This is the front of a resonator guitar's body. Measure from the tail's outer edge (y = 0), the centreline and the front face.
- It closes a brass side band, 0.8 mm thick, that starts 4 mm behind the front face. The band's outer outline has corners at ±x, y (radius): 43, 0 (230); 185, 26 (117); 179, 192 (230); 110, 304 (36); 131, 369 (105); 132, 451 (75); 44, 467 (140).
- Behind it, centred at y = 174.35, hangs a brass well of 244.5 mm bore, its rim reaching radius 131.
- A cover 262 mm across and 1 mm thick lies flush over the well, on eight 2.9 mm tapping screws at radius 126.5, the first at 22.5 degrees.
- Fingerboard screws, 2.5 mm, pass at (0, 428.4), (±18.8, 459.0) and (±19.7, 401.2).
- Sound from inside the body must get out.
- Damp and sweat; 2,000 a year.

The band and well are brass, so I make the top of 0.8 mm brass C260 and solder all three. A laser blank is flanged and embossed in one press stroke, then trimmed and pierced, so the holes aren't distorted by forming.

The edge bends at R4, five times the sheet's thickness, and the flange runs 5 mm down inside the band with a 0.15 mm gap for solder. Around the well the sheet is sunk 1 mm, to radius 131.5, so the cover lies flush with 0.5 mm to spare. The sunk ring has 2.2 mm pilots for the cover's screws; the fingerboard's screws get 3 mm clearance holes.

Two f-holes beside the fingerboard's end let the inner air sound. Their edges are sunk 0.7 mm over a 1.2 mm border, which stiffens the cut sheet. Polishing and nickel plating follow soldering.

CAD program (CadQuery, mm):

```python
"""Top."""

import cadquery as cq
from math import sqrt

SCALE = 648
BODY_FRET = 14
COMPENSATION, SADDLE_T = 2.5, 3  # the strings leave the saddle's front face so far beyond the scale
SHEET = 0.8
SOLDER_GAP = 0.15
BODY_L, EDGE_R = 467, 4
BODY_CORNERS = [(43, 0, 230), (185, 26, 117), (179, 192, 230), (110, 304, 36), (131, 369, 105), (132, 451, 75), (44, BODY_L, 140)]  # x, y, radius
LAP = 5
FLANGE_INSET = SHEET + SOLDER_GAP  # top and back lap inside the band; solder fills the step, and is dressed smooth
NUT_Y = SCALE * (1 - 2 ** (-BODY_FRET / 12))  # from the body's edge
BRIDGE_Y = BODY_L + NUT_Y - SCALE - COMPENSATION - SADDLE_T / 2
RECESS_R, RECESS = 131.5, 1
F_AT, F_LIP, F_SINK = (71.5, 379), 1.2, 0.7  # middle of an f-hole; width and depth of its rolled edge
F_BLADE = [(-16.3, 54.3), (-13, 56.2), (-5, 54.5), (2, 48.3), (6, 36), (7, 19), (6.7, 9), (5.7, 6), (0.7, 3.7), (-5.2, 2), (-6.8, 4), (-4.7, 14), (-3.7, 30), (-5, 42.3), (-9.3, 50.8), (-14.3, 53.2)]
F_EYES = [((-24.2, 52.7), 9), ((13, 5.5), 4)]
WELL_BORE = 244.5
SCREW_CIRCLE = 126.5
COVER_SCREWS = 8
NECK_ANGLE = 1.5
NECK_RISE = 1.6
NUT_W = 45
END_W = 59
BOARD_L = 442
BOARD_T, BOARD_R = 6.5, 305
DOT_EDGE = 9.5
INLAY_T = 1.5
TAP_PILOT = 2.2
BOARD_CLEAR = 3
NECK = cq.Location((0, BODY_L, NECK_RISE), (1, 0, 0), -NECK_ANGLE)


def fret_y(n):
    return NUT_Y - SCALE * (1 - 2 ** (-n / 12))


def half_width(y):
    return (NUT_W + (END_W - NUT_W) * (NUT_Y - y) / BOARD_L) / 2


def drop(x):
    """How far the fingerboard's radius falls away at x."""
    return BOARD_R - sqrt(BOARD_R**2 - x * x)


def dots(*frets, pair=False):
    ys = [(fret_y(n - 1) + fret_y(n)) / 2 for n in frets]
    return [(x, y, BOARD_T - drop(x) - INLAY_T) for y in ys for x in ((DOT_EDGE - half_width(y), half_width(y) - DOT_EDGE) if pair else (0,))]


BOARD_SCREWS = dots(15, 19, pair=True) + dots(17)
TOP_HOLES = [(NECK * cq.Location(p)).toTuple()[0][:2] for p in BOARD_SCREWS]


def body_plan(inset=0.0):
    corners = [(-x, y, r) for x, y, r in BODY_CORNERS[::-1]] + BODY_CORNERS
    plan = cq.Face.makeFromWires(cq.Wire.makePolygon([cq.Vector(x, y) for x, y, r in corners], close=True))
    for x, y, r in corners:
        corner = min(plan.Vertices(), key=lambda v: (v.Center() - cq.Vector(x, y)).Length)
        plan = plan.fillet2D(r, [corner])
    outline = plan.outerWire()
    return outline.offset2D(-inset)[0] if inset else outline


def f_holes(grow=0.0):
    """Both f-holes: a blade and two eyes, turned half round and mirrored."""
    blade = cq.Edge.makeSpline([cq.Vector(*p) for p in F_BLADE], periodic=True)
    points = [blade.positionAt(k / 80) + blade.tangentAt(k / 80).cross(cq.Vector(0, 0, -grow)) for k in range(80)]
    half = [cq.Wire.assembleEdges([cq.Edge.makeSpline(points, periodic=True)])]
    for at, d in F_EYES:
        half.append(cq.Wire.makeCircle(d / 2 + grow, cq.Vector(*at), cq.Vector(0, 0, 1)))
    treble = [wire.moved(cq.Location((*F_AT, 0), (0, 0, 1), turn)) for turn in (0, 180) for wire in half]
    return treble + [wire.mirror("YZ") for wire in treble]


def top_form(inset, depth):
    """All that lies behind the top's outer (inset 0) or inner face."""
    plan = body_plan(FLANGE_INSET + inset).translate(cq.Vector(0, 0, -depth))
    form = (
        cq.Workplane("XY")
        .add(plan)
        .toPending()
        .extrude(depth - inset)
        .faces(">Z")
        .edges()
        .fillet(EDGE_R - inset)
    )
    recess = cq.Solid.makeCone(
        RECESS_R + 0.4 * inset,
        RECESS_R + 0.4 * inset + 2 * RECESS,
        2 * RECESS,
        cq.Vector(0, BRIDGE_Y, -RECESS - inset),
        cq.Vector(0, 0, 1),
    )
    form = form.cut(recess)
    for rim, hole in zip(f_holes(F_LIP), f_holes(-0.1)):
        dimple = cq.Solid.makeLoft(
            [rim.translate(cq.Vector(0, 0, -inset)), hole.translate(cq.Vector(0, 0, -F_SINK - inset))], True
        )
        form = form.cut(dimple)
    return form


outer, inner, holes = top_form(0, EDGE_R + LAP), top_form(SHEET, 20), f_holes()
top = outer.cut(inner)
for hole in holes:
    top = top.cut(cq.Solid.extrudeLinear(hole, [], cq.Vector(0, 0, -3)))

bridge = cq.Workplane("XY", origin=(0, BRIDGE_Y, 0))
well = bridge.circle(WELL_BORE / 2).extrude(-5)
cover_holes = (
    cq.Workplane("XY", origin=(0, BRIDGE_Y, 0))
    .polarArray(SCREW_CIRCLE, 180 / COVER_SCREWS, 360, COVER_SCREWS)
    .circle(TAP_PILOT / 2)
    .extrude(-5)
)
board_holes = cq.Workplane("XY").pushPoints(TOP_HOLES).circle(BOARD_CLEAR / 2).extrude(-5)
top = top.cut(well).cut(cover_holes).cut(board_holes)

result = top
```
